Please design the right half of a load port's pedestal housing; a mirrored left half meets it at the centreline. Datum: centreline, port plate's front face, floor; x right, d forwards, in mm.

- Side frame: outer face at x 198.5, M4 threads at d 183, z 145 and 640.
- Port plate: a groove 3 high and 3 deep, centred on z 790. Screw heads, 10.5 across, stand 3.3 proud of its front face at x 210, z 227 and 550.
- Front nose: begins at d 364.5. Its sides reach down to z 112, and the half must end level with them. A ledge at z 788.5 reaches back to d 354.
- A round neck, 50 across, rises through the top on the centreline and travels from d 166 to 276. From z 798 up it carries a flange 68 across.
- The stage above dips to z 815, and a finger gap of 25 must remain.

With the nose off, the half must come away while neck and stage stay. Visible, in a cleanroom, wiped with alcohol. We need 80 a year.

One sheet of 304, 1.5 mm thick, with a single bend makes side and top. It is laser cut and polished, and needs no weld.

The split along the centreline lets it off: each half has only half of the neck's slot, open towards the middle, so it moves sideways past the neck and then forwards. First it must be drawn 5 mm forwards, as its rear edge, 0.5 mm off the plate, would otherwise meet the plate's screw heads, which stand 3.3 mm proud. With the neck at the rear end of its travel the slot allows only 2 mm, so the stage is moved to the front beforehand. The slot's half-width is 27, which leaves 2 mm beside the neck, and 2 mm before and behind it at the ends of its travel. A finger in the slot could be pinched there, and so could one under the neck's flange, which passes 8 mm above the top, so both places need guarding by other means.

The top's upper face is at z 790, exactly 25 under the stage. The top itself needs no screws. At the rear a tab enters the plate's groove by 2.5 mm, and at the front the edge lies on the nose's ledge. Only two M4 screws are needed, both in the side.

Gaps of 0.5 mm at the centreline, 0.5 at the plate and 1 at the nose take up bending tolerance.

CAD program (build123d, mm):

```python
"""Right pedestal cover. Half of the cover: with the nose off it is drawn a little forward, then comes away sideways and forward, under the stage.

Origin on the floor and the centreline, 12 behind the port plate's front face; y points backward, so the brief's d is -12 - y.
"""

import math
from collections import namedtuple
from build123d import *

UP = (0, 0, 1)
RIGHT = (1, 0, 0)
BACK = (0, 1, 0)
CUT = Mode.SUBTRACT


def pm(half, middle=0):
    """The two places that lie half to each side of middle."""
    return (middle - half, middle + half)


def seat(at, up=UP, along=None):
    """The place of a unit: its origin at `at`, its z along `up`, its x along `along`."""
    return Plane(at, x_dir=along or (BACK if abs(up[0]) > 0.9 else RIGHT), z_dir=up).location


def point(place, at):
    return tuple(round(v, 4) for v in (place * Pos(*at)).position)


def heading(place, way):
    return tuple(round(v, 6) for v in (place * Pos(*way)).position - place.position)


class Screws(namedtuple("Screws", "d length grip way heads kind", defaults=["Cap"])):
    """A pattern of like screws: thread, length, what they pass before the thread begins, the way they go in, and where their heads bear."""

    def on(self, *places):
        return self._replace(way=heading(places[0], self.way), heads=[point(p, h) for p in places for h in self.heads])

    @property
    def mouths(self):
        return [tuple(Vector(head) + Vector(self.way) * self.grip) for head in self.heads]


SHEET = 1.5
Thread = namedtuple("Thread", "pitch clear coarse head key")
METRIC = {3: Thread(0.5, 3.4, 3.6, 5.5, 2.5), 4: Thread(0.7, 4.5, 4.8, 7, 3), 5: Thread(0.8, 5.5, 5.8, 8.5, 4), 6: Thread(1, 6.6, 7, 10, 5), 8: Thread(1.25, 9, 10, 13, 6),
          10: Thread(1.5, 11, 12, 16, 8), 12: Thread(1.75, 13.5, 14.5, 18, 10), 16: Thread(2, 17.5, 18.5, 24, 14)}
PORT_T = 12
PEDESTAL_X = 200
PEDESTAL_ZS = (112, 790)
SEAM_Y = -376
COVER_TAB = 3
CAP_LAP = 10
COVER_SPOTS = ((-195, 145), (-195, 640))


def skin_screws(spots, side):
    return Screws(4, 10, SHEET, (-side, 0, 0), [(side * PEDESTAL_X, y, z) for y, z in spots], "Button")


STAGE_Y = -288
DOCK_STROKE = 110
NECK_D = 50
SKETCH_PLANES = {"X": (Plane.YZ, RIGHT), "Y": (Plane.XZ, BACK), "Z": (Plane.XY, UP)}


def outline(corners):
    """A sketch face through corners (u, v) or (u, v, radius); a negative radius is a chamfer."""
    spots, stations = [Vector(*c[:2]) for c in corners], []
    for k, corner in enumerate(corners):
        here = spots[k]
        if len(corner) < 3 or not corner[2]:
            stations.append([here])
            continue
        back, on = (spots[k - 1] - here).normalized(), (spots[(k + 1) % len(spots)] - here).normalized()
        if corner[2] < 0:
            stations.append([here - back * corner[2], here - on * corner[2]])
            continue
        half = math.acos(back.dot(on)) / 2
        leg, rise = corner[2] / math.tan(half), corner[2] / math.sin(half) - corner[2]
        stations.append([here + back * leg, here + (back + on).normalized() * rise, here + on * leg])
    edges = []
    for station, following in zip(stations, stations[1:] + stations[:1]):
        if len(station) > 1:
            edges.append(Edge.make_three_point_arc(*station) if len(station) == 3 else Edge.make_line(*station))
        if (following[0] - station[-1]).length > 1e-6:
            edges.append(Edge.make_line(station[-1], following[0]))
    return Face(Wire(edges))


def rect(us, vs, radius=0):
    return [(us[0], vs[0], radius), (us[1], vs[0], radius), (us[1], vs[1], radius), (us[0], vs[1], radius)]


def folded(line, t=SHEET, radius=None):
    """The section of a bent sheet: one face follows line, and the metal lies to its left. A third number is that bend's own inner radius."""
    spots, inners = [Vector(*p[:2]) for p in line], [p[2] if len(p) > 2 else radius or t for p in line]
    ways = [(b - a).normalized() for a, b in zip(spots, spots[1:])]
    near, far = [], []
    for spot, inner, before, after in zip(spots, inners, ways[:1] + ways, ways + ways[-1:]):
        turn = before.cross(after).Z
        across = spot + Vector(0, 0, 1).cross(before + after) * (t / (1 + before.dot(after)))
        radii = (0, 0) if abs(turn) < 1e-6 else (inner + t, inner) if turn > 0 else (inner, inner + t)
        near.append((spot.X, spot.Y, radii[0]))
        far.append((across.X, across.Y, radii[1]))
    return near + far[::-1]


def pad(axis, sketch, span, mode=Mode.ADD):
    """Extrudes a sketch over span along an axis; its u and v are y, z for X; x, z for Y; x, y for Z."""
    plane, way = SKETCH_PLANES[axis]
    face = sketch if isinstance(sketch, Face) else outline(sketch)
    extrude(face.moved(Pos(Vector(way) * min(span)) * plane.location), abs(span[1] - span[0]), dir=way, mode=mode)


def block(xs, ys, zs, mode=Mode.ADD):
    pad("Z", rect(xs, ys), zs, mode)


def boss(d, length, places, way=UP, mode=Mode.ADD):
    with Locations(*[seat(at, way) for at in places]):
        Cylinder(d / 2, length, align=(Align.CENTER, Align.CENTER, Align.MIN), mode=mode)


def bore(d, length, places, way=UP):
    boss(d, length, places, way, CUT)


def clearance_holes(screws, sunk=0):
    bore(METRIC[screws.d].clear, screws.grip, screws.heads, screws.way)
    if sunk:
        bore(METRIC[screws.d].head + 1, sunk, screws.heads, tuple(-v for v in screws.way))


(low, top), rear = PEDESTAL_ZS, -PORT_T - 0.5
with BuildPart() as cover:
    pad("Y", folded([(PEDESTAL_X, low), (PEDESTAL_X, top), (0.25, top)]), (SEAM_Y + 0.5, rear))
    block((0.25, PEDESTAL_X - CAP_LAP), (rear, rear + COVER_TAB), (top - SHEET, top))
    reach = NECK_D / 2 + 2
    pad("Z", rect(pm(reach), (STAGE_Y - reach, STAGE_Y + DOCK_STROKE + reach), reach), (top - SHEET, top), CUT)
    clearance_holes(skin_screws(COVER_SPOTS, 1))

result = cover.part
```
